A crimping tool's moving jaw is a pair of side plates with a die between their noses. This is the front plate; the rear one mirrors its outline about z = 0.

Datum: main pin axis, x along the nose; sizes in mm.

- Pivots: main pin Ø7 at (0, 0); drive pin Ø6 at (14.4, −27.9).
- Die: shoulder at y = −3.8 from x = −39 to −16.8, rising from there to the die's rear end at x = −15 to clear a corner radius of 2.8; tongue 3.5 thick; Ø3 pins pressed in from the front at (−33.5, −8.3) and (−19.5, −8.3); countersunk M4 screw at (−26.5, −9.3).
- A return spring of 0.8 wire hooks onto a rivet between the plates at (24.5, 7.5); the rivet's ends are Ø2.
- End of closing: a link's Ø12 boss lands against the tail, centred at (26.8, −22.7).
- End of opening: a Ø4.5 frame rivet meets the upper edge, centred at (17.1, 0.9).
- The frame plate's inner face is at z = 3.1 beside the tail.
- This plate takes 2.35 kN at x = −28.
- Quantity: 6,000 a year.

Between the frame plates the tail has little room, so it lies from z = 0.5 to 3.0. That leaves 0.1 mm to the frame and a 1 mm gap between the two plates for the spring's 0.8 mm hook. The nose must stand 1.75 mm out to hold the die, so the sheet is joggled by 1.25 mm ahead of the main pin.

I stamp it from 2.5 mm 42CrMo4, harden it and grind the pivot bores. At the rear of the die seat the nose is 15.7 mm deep, and bending is 2,350 x 11.2 / (2.5 x 15.7² / 6) = 256 MPa. A 2.8 mm radius eases the corner there.

The tail's edge has a hollow of 6.2 mm radius, in which the link's boss lands. A smaller hollow of 2.25 mm radius fits the stop rivet. The pin holes are reamed, with a lead-in on the front face.

CAD program (OpenSCAD, mm):

```openscad
// Front jaw plate.

$fn = 96;
eps = 0.01;

T = 2.5;
// inner faces of both noses, of frame and handle, of the jaw's tail
NOSE_Z = 1.75;
FRAME_Z = 3.1;
JAW_Z = 0.5;
FACE = FRAME_Z + T;
NOSE_FACE = NOSE_Z + T;
JOGGLE_X = -13;
JOGGLE_ANGLE = 18;
BEND_R = 5;
// the bosses round the main pin sit back, clear of the joggles
NOSE_ANGLE = 22;
BOSS_X = 0.5;
BOSS_R = 8;
MAIN_D = 7;
PIVOT_D = 6;
DRIVE = [14.4, -27.9];  // on the jaw
KNEE = [10.2, 8.7];  // on the handle
LINK = 22.6;
KNEE_R = 6;
OPEN = 13;
SEATED = -1.2;
// the knee's seat in the jaw, 11 degrees short of dead centre, where friction can't lock it
SEAT_ANGLE = 155;
SEAT_PLAY = 0.2;
ADJUSTER = [46.4, 6.5];
THROW = 0.2;
THROW_ANGLE = 138;
SPACER_SHOULDER = 4.5;
JAW_RIVET_END = 2;
JAW_RIVET_HEAD = 2.8;
STOP = [13.5, 10.5];
HORN = [24.5, 7.5];
HORN_R = 2.3;
DIE_FRONT = -39.2;
DIE_REAR = -14;
DIE_MID = -26.5;
JAW_EDGE = -3.8;
CORNER_R = 2.8;
DIE_PIN_D = 3;
DIE_PIN_PITCH = 7;
DIE_PIN_IN = 4.5;
DIE_SCREW_IN = 5.5;
LEAD_IN = 0.6;
// DIN 7991 M4
SCREW_HOLE = 4.5;
SCREW_HEAD = 8;

function polar(r, angle, centre = [0, 0]) = centre + r * [cos(angle), sin(angle)];

function heading(a, b) = atan2(b.y - a.y, b.x - a.x);

function dist(a, b) = norm([b.x - a.x, b.y - a.y]);

// The point that lies first from a and second from b, right of the line from a to b.
function elbow(a, first, b, second) =
    let (d = dist(a, b))
    polar(first, heading(a, b) - acos((first^2 + d^2 - second^2) / (2 * first * d)), a);

// The point turned about the main pin.
function turned(point, angle) = polar(norm(point), heading([0, 0], point) + angle);

// Where the knee lies on the jaw when the jaw is open by gape.
function knee_in_jaw(gape) =
    let (knee = elbow(turned(DRIVE, NOSE_ANGLE + gape), norm(KNEE), LINK_EYE, LINK))
    turned(knee, -NOSE_ANGLE - gape);

LINK_EYE = polar(THROW, THROW_ANGLE, ADJUSTER);
KNEE_SEAT = polar(SEAT_PLAY, SEAT_ANGLE + 180, knee_in_jaw(SEATED));
STOP_SEAT = turned(STOP, -NOSE_ANGLE - OPEN);  // where the stop rivet meets the open jaw
ANVIL_PINS = [for (k = [-1, 1]) [DIE_MID + k * DIE_PIN_PITCH, JAW_EDGE - DIE_PIN_IN]];
ANVIL_SCREW = [DIE_MID, JAW_EDGE - DIE_SCREW_IN];

// Points along an arc, both ends included.
function arc(r, start, end, centre) =
    let (n = max(1, ceil(abs(end - start) / 360 * $fn)))
    [for (k = [0 : n]) polar(r, start + (end - start) * k / n, centre)];

function positive_angle(a) = (a % 360 + 360) % 360;

// Where the tangent from circle a to circle b touches them, as an angle.
function tangent_angle(a, b) = heading(a, b) + asin((a[2] - b[2]) / dist(a, b)) - 90;

// A closed outline that runs anticlockwise on tangents round circles [x, y, r]; r < 0 is an inside corner.
module outline(circles) {
    n = len(circles);
    polygon([
        for (i = [0 : n - 1])
            let (
                c = circles[i],
                start = tangent_angle(circles[(i + n - 1) % n], c),
                end = tangent_angle(c, circles[(i + 1) % n]),
                sweep = c[2] > 0 ? positive_angle(end - start) : -positive_angle(start - end)
            )
            each arc(c[2], start, start + sweep, [c.x, c.y])
    ]);
}

module jaw_outline() {
    seat = KNEE_R + SEAT_PLAY;
    seat_lip = polar(seat + 4.02, SEAT_ANGLE - 10, KNEE_SEAT);
    tail = [
        [KNEE_SEAT.x, KNEE_SEAT.y, -seat],
        [seat_lip.x, seat_lip.y, 4],
        [20.5, -9.3, -2],
        [HORN.x, -3.5, 3],
        [HORN.x, HORN.y, HORN_R],
        [STOP_SEAT.x, STOP_SEAT.y, -SPACER_SHOULDER / 2]
    ];
    outline([
        [DIE_FRONT, JAW_EDGE - 1, 1],
        [-30, -6.4, 10],
        [-16.4, -29.8, -10],
        [DRIVE.x, DRIVE.y, 6],
        each tail,
        [BOSS_X, 0, BOSS_R],
        [-9.4, 2.1, -2],
        [DIE_REAR + 1.05, -1, 1],
        [DIE_REAR - CORNER_R, JAW_EDGE + CORNER_R, -CORNER_R]
    ]);
}

// A wide sheet along the nose, set down from the nose's level to rear_z.
module joggle(rear_z) {
    run = (NOSE_Z - rear_z) / tan(JOGGLE_ANGLE);
    inner = BEND_R;
    outer = BEND_R + T;
    setback = (BEND_R + T / 2) * tan(JOGGLE_ANGLE / 2);
    // bend centres
    front = [JOGGLE_X - setback, NOSE_Z - inner];
    rear = [JOGGLE_X + run + setback, rear_z + T + inner];
    a = JOGGLE_ANGLE;
    rotate([90, 0, 0])
        linear_extrude(height = 120, center = true)
            polygon([
                [-60, NOSE_FACE],
                each arc(outer, 90, 90 - a, front),
                each arc(inner, 270 - a, 270, rear),
                [160, rear_z + T],
                [160, rear_z],
                each arc(outer, 270, 270 - a, rear),
                each arc(inner, 90 - a, 90, front),
                [-60, NOSE_Z]
            ]);
}

// A through hole with a 90 degree countersink that opens at height face.
module csk_hole(d, head, face) {
    rotate_extrude()
        polygon([
            [0, -eps],
            [d / 2, -eps],
            [d / 2, face - (head - d) / 2],
            [head / 2 + eps, face + eps],
            [0, face + eps]
        ]);
}

tail_face = JAW_Z + T;

difference() {
    intersection() {
        linear_extrude(height = FACE) jaw_outline();
        joggle(JAW_Z);
    }
    translate([0, 0, -eps])
        cylinder(h = tail_face + 2 * eps, d = MAIN_D);
    translate([DRIVE.x, DRIVE.y, -eps])
        cylinder(h = tail_face + 2 * eps, d = PIVOT_D);
    translate(HORN)
        csk_hole(JAW_RIVET_END, JAW_RIVET_HEAD, tail_face);
    translate(ANVIL_SCREW)
        csk_hole(SCREW_HOLE, SCREW_HEAD, NOSE_FACE);
    for (pin = ANVIL_PINS)
        translate(pin)
            csk_hole(DIE_PIN_D, DIE_PIN_D + 2 * LEAD_IN, NOSE_FACE);
}
```
